Please design the body of a palm-sized quadcopter. It carries everything else and rings the rotors. Datum: the floor under the centre of the rotor square, nose to -y, z up.

- Motors: upright cans, 6 x 15 mm, at x and y ±23, lower ends at z 4.2. End caps project 1.2 mm below. Two 0.45 mm leads run from each cap to the middle.
- Propellers: 31 mm across, tips at z 20.7 to 22.6.
- Board: 0.8 mm thick, underside at z 21.2, held 18 mm from the centre on ±x and ±y. Two 1.1 mm power leads leave it at the rear for a socket that hangs under the tail; the body takes the pull on them.
- Cell: 17.5 wide, 28 long, 7 high, 6 g. It enters from the rear, lies at y -11 to 17 below z 16.7, and is changed by hand. A foam pad, 1 mm thick as fitted, fills the gap between its front end and the body.
- Cover: 1.6 mm holes at y 0, z 20.2, in skirts with inner faces at x ±21.65.

Pulling off a propeller takes up to 29 N and must leave its motor seated. The 23.5 g craft falls 1 m on to hard floors. 200,000 a year.

Falls and 200,000 a year point to one injection moulding in PA6, which bends before it breaks. All walls are drawn along z. Only the cell latch lies under the rear bridge, so it needs a slide from the rear.

Each collar is 5.85 mm at its foot and stretches round the 6 mm can, for an estimated 56 N of grip against the propeller's 29 N. The bore widens upwards, so the mean stretch is only 0.107 mm, but a bore moulded 0.03 mm large still leaves about 40 N. At 5.9 mm the grip would be 30 N, and about 14 N with the same error, which lets the motor come out. A strap under the motor is the landing foot, and its stud backs the end cap.

The ducts have 0.66 mm walls and a 16.1 mm bore radius, about 0.6 mm clear of the tips. The inward arm is 2.25 mm wide, with a 1 mm channel for the leads.

The cell bay is 18 x 7.8 mm. A 1.6 mm thick tongue in its floor carries two barbs behind the cell, and a tab for a finger. The board rests on four 3 mm posts, three with 1.1 mm screw pilots and the rear one with a pin. Two 1.4 mm pegs hold the cover, their tips sloped so that the skirts ride over them.

The part in CadQuery (millimetres):

```python
"""Frame."""

import math
import cadquery as cq

ROTOR = 23  # half the side of the rotor square
DRAFT = 0.6
ON_BASE = (True, True, False)
DUCT_BOTTOM, DUCT_FLARE, PARTING_Z, DUCT_TOP = 16.7, 20.7, 22.2, 22.7
DUCT_BORE_R, DUCT_WALL, LIP_R, LIP_LAND, LIP_ANGLE = 16.1, 0.66, 17.2, 0.45, 10
DUCT_CORE_R = 16.6  # the webs end here, inside the duct's wall
COLLAR_R, COLLAR_BOTTOM, COLLAR_TOP = 3.75, 14.1, 19.1
HOLDER_BORE, BORE_DRAFT = 5.85, 0.52  # at the collar's foot: the collar, stretched by 1.8%, holds the 6 mm can with 56 N, and the strap's legs spring apart
LEDGE_Z, LEDGE_R = 4.2, 2.6  # the can stops here
STUD_D = 1.4  # it backs the motor's end cap, under the shaft, against a push on the propeller
FOOT_R, FOOT_WALL, FOOT_FLAT_R = 3.59, 0.8, 0.5
STRAP_TOP_W, STRAP_FOOT_W = 4.2, 3.7
LEAD_IN = 0.3
STRUT_W, STRUT_ANGLE, STRUT_BLEND, STRUT_EDGE = 0.8, 120, 1.2, 0.2
ARM_W = 2.25
CHANNEL_W, CHANNEL_TOP = 1, 18.5
SLOT_RADII, SLOT_L, SLOT_W = (6.4, 13.4), 1.8, 0.6
LEAD_HOOK_T = 0.6  # a hook under each slot
WEB_T, WEB_BOTTOM, BRIDGE_OUT = 0.75, 17.8, 20.3
PEG_D, PEG_Z, PEG_TIP, PEG_RAMP = 1.4, 20.2, 22.6, 0.8  # a little short, so that the 1 mm skirt springs over it
PEG_PAD_W, PEG_PAD_OUT, PEG_PAD_BOTTOM = 4, 20.8, 19.3
GATE_BOSS_D, GATE_D, GATE_R = 1.2, 0.8, 20.2  # each bridge is gated beside its post
SCREW_R = 25.5 / math.sqrt(2)
POST_D, PILOT_D, LOCATING_PIN_D = 3, 1.1, 1.4
SCREW_ANGLES, PIN_ANGLE = (0, 180, 270), 90  # no screw stands over the cell
RECESS_Z, RECESS_R = 21, 18.5
BOARD_Z = 21.2
BOARD_T = 0.8
CELL_W = 17.5
CELL_L = 28
CELL_FRONT = -11
BAY_H, BAY_PLAY = 7.8, 0.25  # a cell that has swollen by a tenth still goes in
RAIL_T, RAIL_BOTTOM, FLOOR_T, TRAY_EDGE = 1, 18, 1.2, 0.6
FLOOR_FRONT, FLOOR_REAR, TRAY_REAR, MOUTH_FLARE = -2.5, 9.5, 11, 0.7
STOP_BOTTOM, STOP_RAKE = 11.5, 3.5  # the front wall ends above the floor
ROOF_L, ROOF_RAMP, RAMP_ANGLE = 4.5, 4.3, 30  # a roof holds the cell's nose down
LATCH_W, LATCH_T, LATCH_ROOT, LATCH_SLIT = 10, 1.6, 6.5, 1  # a tongue of the floor: it holds 20 N, and 3 N on its tab bends it clear
BARB_W, BARB_H, BARB_LAND = 2, 1.6, 0.6  # two barbs stand behind the cell, twice as high as it can lift
TAB_L, TAB_DROP = 3.5, 1.5  # a finger draws the latch down by its tab
PAD_FITTED = 1
CELL_Z, CELL_REAR, STOP_Y = DUCT_BOTTOM - BAY_H, CELL_FRONT + CELL_L, CELL_FRONT - PAD_FITTED
RAIL_IN, TRAY_BOTTOM = CELL_W / 2 + BAY_PLAY, CELL_Z - FLOOR_T
CAN_D = 6
CAP_BOSS_L = 1.2
POWER_LEAD_D = 1.1
COMB_OUT, COMB_T, GRIP_X, GRIP_Y, GRIP_W, GRIP_MOUTH = 23.6, 1.6, 1.8, 22, 0.9, 1.3  # a T-slot in a shelf on the rear bridge pinches the power leads
ROTORS = {"front left": (1, -1, -1), "front right": (-1, -1, 1), "rear right": (-1, 1, -1), "rear left": (1, 1, 1)}


def rotor_square(z=0):
    return cq.Workplane("XY", origin=(0, 0, z)).rarray(2 * ROTOR, 2 * ROTOR, 2, 2)


def turned(part, angle):
    return part.rotate((0, 0, 0), (0, 0, 1), angle)


def lean(height, angle=DRAFT):
    return height * math.tan(math.radians(angle))


def drafted_block(width, front, length, z, height):
    """A block with this plan at z, which widens by the draft towards z + height."""
    growth = 2 * lean(abs(height))
    return (
        cq.Workplane("XY", origin=(0, front + length / 2, z))
        .rect(width, length)
        .workplane(offset=height)
        .rect(width + growth, length + growth)
        .loft(ruled=True)
    )


def motor_room():
    """A holder's bore, its ledge and the hollow of its foot, round the stud."""
    mouth, end = (HOLDER_BORE / 2 + lean(z - COLLAR_BOTTOM, BORE_DRAFT) for z in (COLLAR_TOP - LEAD_IN, LEDGE_Z))
    stud_top = LEDGE_Z - CAP_BOSS_L
    stud = (
        cq.Workplane("XZ")
        .polyline([(0, 0), (STUD_D / 2 + lean(stud_top, 3), 0), (STUD_D / 2, stud_top), (0, stud_top)])
        .close()
        .revolve(360, (0, 0, 0), (0, 1, 0))
    )
    return (
        cq.Workplane("XZ")
        .polyline([
            (0, FOOT_WALL),
            (0, COLLAR_TOP),
            (mouth + LEAD_IN * 2 / 3, COLLAR_TOP),
            (mouth, COLLAR_TOP - LEAD_IN),
            (end, LEDGE_Z),
            (LEDGE_R, LEDGE_Z),
            (LEDGE_R, FOOT_WALL + LEDGE_R),
        ])
        .radiusArc((0, FOOT_WALL), LEDGE_R)
        .close()
        .revolve(360, (0, 0, 0), (0, 1, 0))
        .cut(stud)
    )


def holder_windows():
    """The two windows that leave a strap of a holder's lower part."""
    return (
        cq.Workplane("XZ")
        .polyline([(STRAP_FOOT_W / 2, 0), (CAN_D, 0), (CAN_D, COLLAR_BOTTOM), (STRAP_TOP_W / 2, COLLAR_BOTTOM)])
        .close()
        .extrude(CAN_D, both=True)
        .mirror("YZ", union=True)
    )


def lead_channel():
    """The groove under an inward arm, out through the duct's wall."""
    return cq.Workplane("XY", origin=(COLLAR_R, 0, DUCT_BOTTOM)).box(
        LIP_R - COLLAR_R, CHANNEL_W, CHANNEL_TOP - DUCT_BOTTOM, centered=(False, True, False)
    )


def slot_blocks(side, height):
    return (
        cq.Workplane("XY", origin=(0, side * (CHANNEL_W - SLOT_W) / 2, DUCT_BOTTOM))
        .pushPoints([(r, 0) for r in SLOT_RADII])
        .box(SLOT_L, SLOT_W, height, centered=ON_BASE)
    )


def spider(inset=0):
    """The plan of a collar with its arm and struts, drawn in all round by inset."""
    plan = cq.Sketch().circle(COLLAR_R - inset)
    length = DUCT_CORE_R - inset
    for angle, width in ((0, ARM_W), (STRUT_ANGLE, STRUT_W), (-STRUT_ANGLE, STRUT_W)):
        turn = cq.Location(cq.Vector(0, 0, 0), cq.Vector(0, 0, 1), angle)
        plan = plan.push([turn * cq.Location(cq.Vector(length / 2, 0, 0))]).rect(length, width - 2 * inset)
    roots = cq.selectors.BoxSelector((-CAN_D, -CAN_D, -1), (CAN_D, CAN_D, 1))
    return plan.reset().clean().vertices(roots).fillet(STRUT_BLEND + inset)


def duct_pod(side):
    """One duct with its struts and motor holder. The arm's slots lie toward side."""
    holder = (
        cq.Workplane("XZ")
        .polyline([(FOOT_FLAT_R, 0), (0, 0), (0, DUCT_BOTTOM), (COLLAR_R, DUCT_BOTTOM), (FOOT_R, FOOT_R)])
        .radiusArc((FOOT_FLAT_R, 0), FOOT_R)
        .close()
        .revolve(360, (0, 0, 0), (0, 1, 0))
        .cut(holder_windows())
    )

    height = COLLAR_TOP - DUCT_BOTTOM
    unit = (
        cq.Workplane("XY", origin=(0, 0, DUCT_BOTTOM))
        .placeSketch(spider(), spider(lean(height)).moved(cq.Location(cq.Vector(0, 0, height))))
        .loft(ruled=True)
        .faces(">Z")
        .edges()
        .fillet(STRUT_EDGE)
        .union(holder)
        .cut(motor_room())
    )

    rise = lean(DUCT_FLARE - DUCT_BOTTOM)
    inner, outer = DUCT_BORE_R + rise, DUCT_BORE_R + DUCT_WALL + rise
    lip_in, lip_h = LIP_LAND / 3, DUCT_TOP - PARTING_Z
    # the lip's outer arc leaves the parting plane at the draft angle
    lip_sagitta = math.hypot(lip_in, lip_h) / 2 * math.tan((math.atan2(lip_in, lip_h) - math.radians(DRAFT)) / 2)
    duct = (
        cq.Workplane("XZ")
        .polyline([(DUCT_BORE_R + DUCT_WALL, DUCT_BOTTOM), (DUCT_BORE_R, DUCT_BOTTOM), (inner, DUCT_FLARE)])
        .tangentArcPoint((LIP_R - LIP_LAND, DUCT_TOP), relative=False)
        .lineTo(LIP_R - lip_in, DUCT_TOP)
        .sagittaArc((LIP_R, PARTING_Z), lip_sagitta)
        .spline([(outer, DUCT_FLARE)], tangents=[(-lean(1, LIP_ANGLE), -1), (-lean(1), -1)], includeCurrent=True)
        .close()
        .revolve(360, (0, 0, 0), (0, 1, 0))
    )

    return (
        unit.union(duct)
        .cut(lead_channel())
        .cut(slot_blocks(side, COLLAR_TOP))
        .union(slot_blocks(side, LEAD_HOOK_T))
    )


def board_recess():
    """The room for the board, sunk into the webs."""
    side, depth = 2 * (BRIDGE_OUT - WEB_T), PARTING_Z - RECESS_Z
    return (
        cq.Workplane("XY", origin=(0, 0, RECESS_Z))
        .rect(side, side)
        .extrude(depth)
        .cut(rotor_square(RECESS_Z).circle(RECESS_R).extrude(depth))
    )


def roof_line():
    """The underside of the tray's roof, from inside the front wall to the end of its lead-in, as (y, z)."""
    knee = cq.Vector(STOP_Y + ROOF_L, DUCT_BOTTOM)
    return [cq.Vector(STOP_Y - WEB_T / 2, DUCT_BOTTOM), knee, knee + cq.Vector(ROOF_RAMP, lean(ROOF_RAMP, RAMP_ANGLE))]


def latch_line():
    """The latch's top, from its root to the end of its tab, as (y, z)."""
    knee = cq.Vector(CELL_REAR + BARB_LAND + BARB_H / lean(1, RAMP_ANGLE), CELL_Z)
    return [cq.Vector(LATCH_ROOT, CELL_Z), knee, knee + cq.Vector(TAB_L, -TAB_DROP)]


def cell_tray():
    """Two walls, a floor with the latch, and a front wall with a short roof. Floor and roof don't overlap in plan."""
    roof, latch = roof_line(), latch_line()
    front = STOP_Y - WEB_T
    tray = (
        drafted_block(2 * (RAIL_IN + RAIL_T), front, TRAY_REAR - front, TRAY_BOTTOM, PARTING_Z - TRAY_BOTTOM)
        .faces("<Z")
        .edges("|Y")
        .chamfer(TRAY_EDGE)
    )
    tray = tray.cut(drafted_block(2 * RAIL_IN, STOP_Y, CELL_L, CELL_Z, PARTING_Z - CELL_Z))  # the bay

    wall_in = RAIL_IN + lean(BAY_H)
    # open from below, ahead of the floor
    tray = tray.cut(drafted_block(2 * wall_in, STOP_Y - lean(BAY_H), FLOOR_FRONT - STOP_Y, DUCT_BOTTOM, -DUCT_BOTTOM))

    # the flared mouth
    flare, reach = MOUTH_FLARE / (TRAY_REAR - FLOOR_REAR), 2 * (TRAY_REAR - FLOOR_REAR)
    mouth = (
        cq.Workplane("XY")
        .polyline([
            (-RAIL_IN, FLOOR_REAR),
            (RAIL_IN, FLOOR_REAR),
            (RAIL_IN + flare * reach, FLOOR_REAR + reach),
            (-RAIL_IN - flare * reach, FLOOR_REAR + reach),
        ])
        .close()
        .offset2D(lean(RAIL_BOTTOM), "intersection")
        .extrude(RAIL_BOTTOM, taper=DRAFT)
    )
    tray = tray.cut(mouth)

    # the front wall's raked lower edge, and the floor's lead-in
    rake = (
        cq.Workplane("YZ")
        .polyline([
            (front - WEB_T, STOP_BOTTOM),
            (front - WEB_T, 0),
            (STOP_Y + STOP_RAKE, 0),
            (STOP_Y + STOP_RAKE, TRAY_BOTTOM),
            (STOP_Y - WEB_T / 3, STOP_BOTTOM),
        ])
        .close()
        .extrude(CELL_W, both=True)
    )
    lead_in = (
        cq.Workplane("YZ")
        .polyline([(FLOOR_REAR - FLOOR_T, CELL_Z), (FLOOR_REAR, CELL_Z - FLOOR_T / 2), (FLOOR_REAR, CELL_Z)])
        .close()
        .extrude(RAIL_IN, both=True)
    )
    tray = tray.cut(rake).cut(lead_in)

    roof_plate = (
        cq.Workplane("YZ")
        .polyline([*roof, *(point + cq.Vector(0, WEB_T) for point in roof[::-1])])
        .close()
        .extrude(RAIL_IN + RAIL_T / 2, both=True)
    )
    tray = tray.union(roof_plate)

    latch_gap = cq.Workplane("XY", origin=(0, LATCH_ROOT, 0)).box(
        LATCH_W + 2 * LATCH_SLIT, CELL_L, CELL_Z, centered=(True, False, False)
    )
    top = [cq.Vector(FLOOR_FRONT, CELL_Z), *latch[1:]]
    tongue = (
        cq.Workplane("YZ")
        .polyline([*(point - cq.Vector(0, LATCH_T) for point in top), *top[::-1]])
        .close()
        .extrude(LATCH_W / 2, both=True)
    )
    barbs = (
        cq.Workplane("YZ", origin=(LATCH_W / 2, 0, 0))
        .polyline([
            (CELL_REAR, CELL_Z),
            latch[1],
            (CELL_REAR + BARB_LAND, CELL_Z + BARB_H),
            (CELL_REAR, CELL_Z + BARB_H),
        ])
        .close()
        .extrude(-BARB_W)
        .mirror("YZ", union=True)
    )
    return tray.cut(latch_gap).union(tongue).union(barbs)


def canopy_peg():
    """A pad on the bridge at +x and its peg, whose ramp spreads the canopy's skirt."""
    ramp = (
        cq.Workplane("XZ")
        .polyline([(PEG_TIP, PEG_Z), (PEG_TIP, PEG_Z + PEG_D), (PEG_TIP - 2 * PEG_RAMP, PEG_Z + PEG_D)])
        .close()
        .extrude(PEG_D, both=True)
    )
    pad = cq.Workplane("XY", origin=(BRIDGE_OUT - WEB_T / 2, 0, PEG_PAD_BOTTOM)).box(
        PEG_PAD_OUT - BRIDGE_OUT + WEB_T / 2, PEG_PAD_W, PARTING_Z - PEG_PAD_BOTTOM, centered=(False, True, False)
    )
    return (
        cq.Workplane("YZ", origin=(BRIDGE_OUT, 0, PEG_Z))
        .circle(PEG_D / 2)
        .extrude(PEG_TIP - BRIDGE_OUT)
        .cut(ramp)
        .union(pad)
    )


def lead_slot():
    """The power leads' strain relief: each goes in at the mouth and is pushed sideways into its pinch."""
    base = (0, GRIP_Y, PARTING_Z - COMB_T)
    mouth = cq.Workplane("XY", origin=base).box(GRIP_MOUTH, COMB_OUT - GRIP_Y, COMB_T, centered=(True, False, False))
    return (
        cq.Workplane("XY", origin=base)
        .slot2D(2 * GRIP_X + POWER_LEAD_D + GRIP_W / 2, GRIP_W)
        .extrude(COMB_T)
        .union(mouth)
    )


def board_post(angle):
    """A board post, joined to its bridge, with a screw's pilot hole or the locating pin."""
    height, reach = BOARD_Z - WEB_BOTTOM, BRIDGE_OUT - WEB_T / 2 - SCREW_R
    post = cq.Workplane("XY", origin=(SCREW_R, 0, WEB_BOTTOM))
    for offset, radius in ((0, POST_D / 2 - lean(height)), (height, POST_D / 2)):
        post = (
            post.workplane(offset=offset)
            .moveTo(0, radius)
            .threePointArc((-radius, 0), (0, -radius))
            .lineTo(reach, -radius)
            .lineTo(reach, radius)
            .close()
        )
    post = post.loft(ruled=True)
    if angle == PIN_ANGLE:
        pin = cq.Solid.makeCone(
            LOCATING_PIN_D / 2, LOCATING_PIN_D / 2 - LEAD_IN / 3, BOARD_T, cq.Vector(SCREW_R, 0, BOARD_Z)
        )
        post = post.union(cq.Workplane(obj=pin))
    else:
        post = post.pushPoints([(0, 0)]).cskHole(PILOT_D, PILOT_D + LEAD_IN, 60)
    return turned(post, angle)


def gate_boss():
    """The gate boss on the bridge at +x."""
    return (
        cq.Workplane("XZ", origin=(GATE_R, 0, 0))
        .polyline([
            (0, PEG_PAD_BOTTOM),
            (GATE_BOSS_D / 2, PEG_PAD_BOTTOM),
            (GATE_BOSS_D / 2, PARTING_Z),
            (GATE_D / 2, DUCT_TOP),
            (0, DUCT_TOP),
        ])
        .close()
        .revolve(360, (0, 0, 0), (0, 1, 0))
    )


def frame_middle():
    """Bridges, tray, board posts, pegs and the leads' shelf: all that lies between the ducts."""
    peg, boss = canopy_peg(), gate_boss()
    middle = (  # four bridges
        cq.Workplane("XY", origin=(0, 0, PARTING_Z))
        .polarArray(BRIDGE_OUT - WEB_T / 2, 0, 360, 4)
        .rect(WEB_T, ROTOR)
        .extrude(WEB_BOTTOM - PARTING_Z, taper=DRAFT)
    )
    shelf = cq.Workplane("XY", origin=(0, BRIDGE_OUT - WEB_T / 2, PARTING_Z - COMB_T)).box(
        ROTOR, COMB_OUT - BRIDGE_OUT + WEB_T / 2, COMB_T, centered=(True, False, False)
    )
    middle = middle.union(shelf).cut(lead_slot())

    # the rails carry the tray's walls on into the ducts
    low, high = (lean(z - CELL_Z) for z in (RAIL_BOTTOM, PARTING_Z))
    outside = RAIL_IN + RAIL_T + lean(FLOOR_T)
    rails = (
        cq.Workplane("XZ")
        .polyline([
            (RAIL_IN + low, RAIL_BOTTOM),
            (outside + low, RAIL_BOTTOM),
            (outside + high, PARTING_Z),
            (RAIL_IN + high, PARTING_Z),
        ])
        .close()
        .extrude(SCREW_R, both=True)
        .mirror("YZ", union=True)
    )
    middle = (
        middle.union(rails)
        .union(cell_tray())
        .cut(rotor_square().circle(DUCT_CORE_R).extrude(DUCT_TOP))
        .cut(board_recess())
    )

    for angle in (*SCREW_ANGLES, PIN_ANGLE):
        middle = middle.union(board_post(angle))
    for angle in (0, 90, 180, 270):  # gate bosses
        middle = middle.union(turned(boss, angle))
    for angle in (0, 180):
        middle = middle.union(turned(peg, angle))
    return middle


def make_frame():
    frame, pods = frame_middle(), {side: duct_pod(side) for side in (1, -1)}
    for sx, sy, _ in ROTORS.values():
        # each pod's x lies along its inward arm
        pod = turned(pods[-sx], math.degrees(math.atan2(-sy, -sx)))
        frame = frame.union(pod.translate((sx * ROTOR, sy * ROTOR, 0)))
    return frame


result = make_frame()
```
